- Closes a servo's gear train from above and carries the whole servo in its frame.
- Datum: output axis at the lower seam; x toward the motor end, z up. The seam outline is 40 x 20, centred on x 10. Inside it a lip on the gear deck, 37.5 x 17.5 and 0.9 high, rises into this part and centres it; the lip stands back 1.95 from each case screw's axis.
- Output bearing: 10 outside, 3 wide, underside z 9.4; 110 N sideways. An O-ring 6 x 1 seals the 6 mm shaft above it. The arm starts at z 15 and pulls with 47 N at z 16.7.
- Two gear pins at x 11 and 20, in bushes of 4 x 2 mm with flange faces at z 9.25.
- A 2 mm lug on the output, at radius 5.7, z 6.6 to 9, points away from the motor at neutral. It must stop at 90 degrees either way, against 163 N.
- Frame: mounting face z 3.8, four 4.5 mm holes on 48 x 10, centred on x 10, with 3.2 mm slots to the ends.
- Four 2 mm screws from below at x −7.6 and 27.6, y ±7.6, reaching z 5.7.
- Vibration, dust, wet grass; 10,000 a year.

Bearing, bushes, stops and mounting tabs all belong to this one shell, so I mould it in PA6-GF30 with 1.2 mm walls.

The bearing pocket is 12.4 mm across, which leaves 1.2 mm round the ring. Above it a 7.6 mm seat squeezes the O-ring by 20 per cent, and a lip closes the boss round the shaft.

The tabs are 2.5 mm thick. Pulled across the case, the arm's 47 N acts 12.9 mm above their underside and puts about 30 N on each hole. At the tab's root that is 30 × 4 / 9.7 = 12 MPa. A gusset stands on each tab.

The lug meets two ribs, 1.5 mm thick, each with a buttress that reaches 2.7 mm behind it and backs its free edge. Corner posts take the screws in 1.6 mm pilots, where they cut their own thread. Under the tabs the ends are drafted the other way, so that the mould can part at the tabs' top.

The model, in CadQuery:

```python
"""Top case, drawn from the middle of the servo's base: the lower seam is at z = 24, the output axis at x = 10, and x runs away from the motor."""

import math
import cadquery as cq

CASE_L, CASE_W, CASE_H, CORNER_R = 40, 20, 38.3, 2
MIDDLE_TOP = 20
DECK_TOP = 24
WALL, DRAFT = 1.2, 0.6
OUTPUT_X = 10
MIDDLE_PIN_X, MOTOR_X = -1, -10  # the end pin stands over the motor
SCREW_X, SCREW_Y = 17.6, 7.6
SCREW_PILOT = 1.6
CORNERS = [(i * SCREW_X, j * SCREW_Y) for i in (-1, 1) for j in (-1, 1)]
LEAD_IN = 0.3
TAB_SPAN, TAB_W, TAB_Z, TAB_T, TAB_R = 54, 18.6, 27.8, 2.5, 0.6
MOUNT_X, MOUNT_Y, MOUNT_D, MOUNT_SLOT = 48, 10, 4.5, 3.2  # standard servo bay: four holes on 48 x 10
GUSSET_W, GUSSET_H, GUSSET_L = 1.3, 1.8, 5.8
SKIRT_X, SKIRT_STEP, SKIRT_LEAN = 16.8, 0.1, 5  # the ends under the tabs are drafted the other way, behind a leaning parting line
SHOULDER = [(-21, 32.2), (-15, 32.5), (-8.5, 33.9), (-2.3, 35.6), (2.5, 36.5), (5.5, 36.5), (9.2, 35.7), (12.8, 34.3), (16, 33.4), (21, 33.3)]
CAP_FRONT, CAP_REAR, CAP_W, CAP_R, CAP_Z, CAP_DRAFT, CAP_EDGE = -19.8, 19.3, 18.5, 1.4, 31, 2, 0.7
CHEEK = [(-21, 32.6), (-17, 33.4), (-14, 34.3), (-8, 35.9), (-2, 36.7), (3, 36.9)]
ROOF_Z, HOOD_Z, HOOD_R, HOOD_FRONT_W, HOOD_DRAFT, HOOD_EDGE = 37.1, 32.3, 7.9, 15.2, 14, 0.5
NOSE = [(-14.9, ROOF_Z), (-15.9, 35.1), (-17, 33.7), (-18.6, 32.7)]  # the hood's front: a slope, then a cove
BOSS_D, BOSS_EDGE, SHAFT_HOLE = 12, 0.25, 6.3
PANEL, PANEL_H = [(-5, 5.5), (-1, 6.5), (4, 7.1), (OUTPUT_X, 7.2)], 0.15  # one flank of the raised shield round ribs and boss
RIB_PITCH, RIB_W, RIB_H, RIB_START = 2.3, 1, 0.3, -4.6
RIB_ENDS = [1.4, 2.2, 2.8, 2.2, 1.4]
LABEL_X, LABEL_L, LABEL_W, LABEL_R, LABEL_T, LABEL_GAP = -9.8, 8.8, 13.8, 1.6, 0.15, 0.15
POST_D, PILOT_TOP, REAR_PILOT_TOP = 3.8, 30.6, 33.5  # corner posts for the case screws; the taller pair is cored deeper
POCKET_D, POCKET_Z = 12.4, 33.4  # wall round the upper bearing
BUSH_BOSS_D, WEB_T, WEB_Z = 6.2, 0.9, 34.4
STOP_RIB_T, STOP_RIB_Y, STOP_RIB_Z, BUTTRESS_L = 1.5, 5.1, 31, 4.2  # hard stops at 90 degrees either way, each with a buttress behind it
EDGE = 0.1
BUSH_Z = 33.25
BUSH_D = 4
BUSH_L = 2
BUSH_FLANGE_T = 0.3
END_FLOAT = 0.1
STOP_D = 2
BEARING, UPPER_Z = (6, 10, 3), 33.4  # bore, outside, width
SEAL_SEAT_D = 7.6
SEAL_SEAT_H = 1.2


def tan(degrees):
    return math.tan(math.radians(degrees))


def plan(z, x=0):
    """Level workplane at height z, centred on x."""
    return cq.Workplane("XY", origin=(x, 0, z))


def turned(points, x):
    """Round piece from its half section (radius, z), revolved about the upright axis at x."""
    return cq.Workplane("XZ", origin=(x, 0, 0)).polyline(points).close().revolve(360, (0, 0, 0), (0, 1, 0))


def bush_seat(x, mouth, floor):
    """The blind seat of a pin bush at x, with its lead-in."""
    r, lead = BUSH_D / 2, math.copysign(LEAD_IN / 2, floor - mouth)
    return turned([(0, mouth), (r + LEAD_IN / 2, mouth), (r, mouth + lead), (r, floor), (0, floor)], x)


def rounded(length, width, r):
    return cq.Sketch().rect(length, width).vertices().fillet(r)


def case_outline(z, inset=0.0):
    return plan(z).placeSketch(rounded(CASE_L - 2 * inset, CASE_W - 2 * inset, max(CORNER_R - inset, 0.6)))


def top_walls(inset):
    """The side walls up to their swept shoulder; with an inset, the room behind them."""
    side = (
        cq.Workplane("XZ")
        .spline([(x, z - inset) for x, z in SHOULDER])
        .lineTo(SHOULDER[-1][0], MIDDLE_TOP)
        .lineTo(SHOULDER[0][0], MIDDLE_TOP)
        .close()
        .extrude(CASE_W, both=True)
    )
    return case_outline(DECK_TOP, inset).extrude(CASE_H - DECK_TOP, taper=DRAFT).intersect(side)


def top_cap(inset):
    """The roof, set in from the shoulder; its cheeks fall toward the nose."""
    side = (
        cq.Workplane("XZ")
        .spline([(x, z - inset) for x, z in CHEEK], tangents=[(1, tan(10)), (1, 0)])
        .lineTo(-CHEEK[0][0], CHEEK[-1][1] - inset)
        .lineTo(-CHEEK[0][0], DECK_TOP)
        .lineTo(CHEEK[0][0], DECK_TOP)
        .close()
        .extrude(CASE_W, both=True)
    )
    cap = (
        plan(CAP_Z - inset, (CAP_FRONT + CAP_REAR) / 2)
        .placeSketch(rounded(CAP_REAR - CAP_FRONT - 2 * inset, CAP_W - 2 * inset, max(CAP_R - inset, 0.8)))
        .extrude(CASE_H - CAP_Z, taper=CAP_DRAFT)
        .intersect(side)
    )
    if not inset:
        # the rim of the roof, without the line where the cheeks run into the flat
        cap = (
            cap.faces()
            .filter(lambda f: f.normalAt().z > 0.5)
            .edges()
            .filter(lambda e: abs(e.Center().x - CHEEK[-1][0]) > 1e-3)
            .fillet(CAP_EDGE)
        )
    return cap


def top_hood(inset):
    """The flat-topped hood that carries the label and runs out round the shaft boss."""
    spread = (ROOF_Z - HOOD_Z) * tan(HOOD_DRAFT) - inset
    front, half = CAP_FRONT, HOOD_FRONT_W / 2 + spread
    nose = [(x + inset * 0.9, z - inset) for x, z in NOSE]
    over = (2 * nose[0][0] - nose[1][0], 2 * nose[0][1] - nose[1][1])
    ahead = (
        cq.Workplane("XZ")
        .moveTo(*nose[3])
        .threePointArc(nose[2], nose[1])
        .lineTo(*over)
        .lineTo(-CASE_L, over[1])
        .lineTo(-CASE_L, DECK_TOP)
        .lineTo(nose[3][0], DECK_TOP)
        .close()
        .extrude(CASE_W, both=True)
    )
    hood = (
        plan(HOOD_Z - inset)
        .moveTo(front, -half)
        .lineTo(OUTPUT_X, -HOOD_R - spread)
        .tangentArcPoint((OUTPUT_X, HOOD_R + spread), relative=False)
        .lineTo(front, half)
        .close()
        .extrude(ROOF_Z - HOOD_Z, taper=HOOD_DRAFT)
        .cut(ahead)
    )
    if not inset:
        hood = (
            hood.edges()
            .filter(lambda e: HOOD_Z + 0.5 < e.Center().z < ROOF_Z - 0.5 and abs(e.Center().y) > HOOD_FRONT_W / 2 and e.Center().x < 0)
            .fillet(2 * HOOD_EDGE)
        )
        hood = hood.faces(">Z").edges().fillet(HOOD_EDGE)
    return hood


def skirt_ends(reach):
    """Both ends up to the top of the tabs, seen from the side."""
    level = TAB_Z + TAB_T
    end = [(SKIRT_X, DECK_TOP), (reach, DECK_TOP), (reach, level), (SKIRT_X + (level - DECK_TOP) * tan(SKIRT_LEAN), level)]
    return cq.Workplane("XZ").polyline(end).close().polyline([(-x, z) for x, z in end]).close()


_, outside, width = BEARING
seat_top, boss_face = UPPER_Z + width + END_FLOAT, BUSH_Z + BUSH_FLANGE_T

# what hangs inside: posts, bearing pocket, bush bosses, webs and stops
posts = (
    cq.Sketch()
    .push([(x + math.copysign(POST_D / 2, x), y + math.copysign(POST_D / 2, y)) for x, y in CORNERS])
    .rect(2 * POST_D, 2 * POST_D)
    .reset()
    .vertices()
    .fillet(POST_D / 2)
)
stop_ribs = [(OUTPUT_X - (STOP_D + STOP_RIB_T) / 2, way * (STOP_RIB_Y + CASE_W / 4)) for way in (-1, 1)]
buttresses = [(OUTPUT_X - (STOP_D + BUTTRESS_L) / 2, way * (STOP_RIB_Y + WALL / 2)) for way in (-1, 1)]
ribbing = (
    plan(DECK_TOP)
    .placeSketch(posts)
    .extrude(ROOF_Z - DECK_TOP, taper=-DRAFT)
    .union(plan(POCKET_Z, OUTPUT_X).circle(POCKET_D / 2).extrude(ROOF_Z - POCKET_Z, taper=-DRAFT))
    .union(plan(boss_face, MIDDLE_PIN_X).circle(BUSH_BOSS_D / 2).extrude(ROOF_Z - boss_face, taper=-DRAFT))
    .union(plan(boss_face, MOTOR_X).circle(BUSH_BOSS_D / 2).extrude(ROOF_Z - boss_face, taper=-DRAFT))
    .union(plan(WEB_Z).rect(OUTPUT_X - MOTOR_X, WEB_T).extrude(ROOF_Z - WEB_Z))
    .union(plan(WEB_Z, MIDDLE_PIN_X).rect(WEB_T, CASE_W).extrude(ROOF_Z - WEB_Z))
    .union(plan(STOP_RIB_Z).pushPoints(stop_ribs).rect(STOP_RIB_T, CASE_W / 2).extrude(ROOF_Z - STOP_RIB_Z, taper=-DRAFT))
    .union(plan(STOP_RIB_Z).pushPoints(buttresses).rect(BUTTRESS_L, WALL).extrude(ROOF_Z - STOP_RIB_Z, taper=-DRAFT))
)
room = top_walls(WALL).union(top_cap(WALL)).union(top_hood(WALL)).cut(ribbing)

# shaved off the ends, under the tabs
skirt_h = TAB_Z + TAB_T - DECK_TOP
skirts = skirt_ends(TAB_SPAN / 2).extrude(CASE_W, both=True).cut(
    case_outline(DECK_TOP, SKIRT_STEP + skirt_h * tan(DRAFT)).extrude(skirt_h, taper=-DRAFT)
)
top = top_walls(0).union(top_cap(0)).union(top_hood(0)).cut(skirts)

# mounting tabs, open-ended holes and gussets
tabs = (
    plan(TAB_Z)
    .rect(TAB_SPAN, TAB_W)
    .extrude(TAB_T)
    .edges("|Z")
    .fillet(TAB_R)
    .cut(plan(TAB_Z).rarray(MOUNT_X, MOUNT_Y, 2, 2).circle(MOUNT_D / 2).extrude(TAB_T))
    .cut(plan(TAB_Z).rarray(TAB_SPAN, MOUNT_Y, 2, 2).rect(TAB_SPAN - MOUNT_X, MOUNT_SLOT).extrude(TAB_T))
)
tabs = (
    tabs.edges("|Z")
    .filter(lambda e: abs(e.Center().x) > TAB_SPAN / 2 - 1e-3 and abs(e.Center().y) < MOUNT_Y / 2 + MOUNT_D / 2)
    .fillet(TAB_R / 2)
)
foot, level = CASE_L / 2 - WALL / 2, TAB_Z + TAB_T
gusset = [(foot, level), (CASE_L / 2 + GUSSET_L, level), (foot, level + GUSSET_H)]
gussets = (
    cq.Workplane("XZ")
    .polyline(gusset)
    .close()
    .polyline([(-x, z) for x, z in gusset])
    .close()
    .extrude(GUSSET_W / 2, both=True)
)
top = top.union(tabs).union(gussets)

# raised shield, shaft boss, roof ribs and the label's field
(front, front_y), (rear, rear_y) = PANEL[0], PANEL[-1]
shield = (
    plan(ROOF_Z)
    .spline(PANEL, tangents=[(1, tan(17)), (1, 0)])
    .threePointArc((rear + rear_y, 0), (rear, -rear_y))
    .moveTo(front, front_y)
    .lineTo(front, -front_y)
    .spline([(x, -y) for x, y in PANEL], tangents=[(1, -tan(17)), (1, 0)])
    .wire()
    .extrude(PANEL_H)
)
boss = plan(ROOF_Z, OUTPUT_X).circle(BOSS_D / 2).extrude(CASE_H - ROOF_Z, taper=3)
top = top.union(shield).union(boss)
top = top.edges(">Z").fillet(BOSS_EDGE)
top = (
    top.edges("%CIRCLE")
    .filter(lambda e: abs(e.Center().z - ROOF_Z - PANEL_H) < 1e-3 and e.radius() < BOSS_D / 2)
    .fillet(BOSS_EDGE)
)
for k, end in enumerate(RIB_ENDS):
    top = top.union(
        plan(ROOF_Z + PANEL_H)
        .center((RIB_START + end) / 2, (k - 2) * RIB_PITCH)
        .slot2D(end - RIB_START, RIB_W)
        .extrude(RIB_H, taper=15)
    )
label = (
    plan(ROOF_Z - LABEL_T, LABEL_X)
    .placeSketch(rounded(LABEL_L + 2 * LABEL_GAP, LABEL_W + 2 * LABEL_GAP, LABEL_R + LABEL_GAP))
    .extrude(LABEL_T)
)
top = top.cut(label).cut(room)

# bearing seat, O-ring seat and shaft hole
seal_top = seat_top + SEAL_SEAT_H
top = top.cut(
    turned(
        [
            (0, POCKET_Z), (outside / 2 + LEAD_IN, POCKET_Z), (outside / 2, POCKET_Z + LEAD_IN), (outside / 2, seat_top),
            (SEAL_SEAT_D / 2 + LEAD_IN, seat_top), (SEAL_SEAT_D / 2, seat_top + LEAD_IN), (SEAL_SEAT_D / 2, seal_top),
            (SHAFT_HOLE / 2, seal_top), (SHAFT_HOLE / 2, CASE_H), (0, CASE_H),
        ],
        OUTPUT_X,
    )
)

# bush seats and screw pilots, entered from below
for x in (MIDDLE_PIN_X, MOTOR_X):
    top = top.cut(bush_seat(x, boss_face, BUSH_Z + BUSH_L + 2 * EDGE))
below = cq.Workplane(cq.Plane((0, 0, DECK_TOP), (1, 0, 0), (0, 0, -1)))
for pair, end in ((CORNERS[:2], PILOT_TOP), (CORNERS[2:], REAR_PILOT_TOP)):
    top = top.copyWorkplane(below).pushPoints(pair).cskHole(SCREW_PILOT, SCREW_PILOT + 2 * LEAD_IN, 60, end - DECK_TOP)

result = top
```
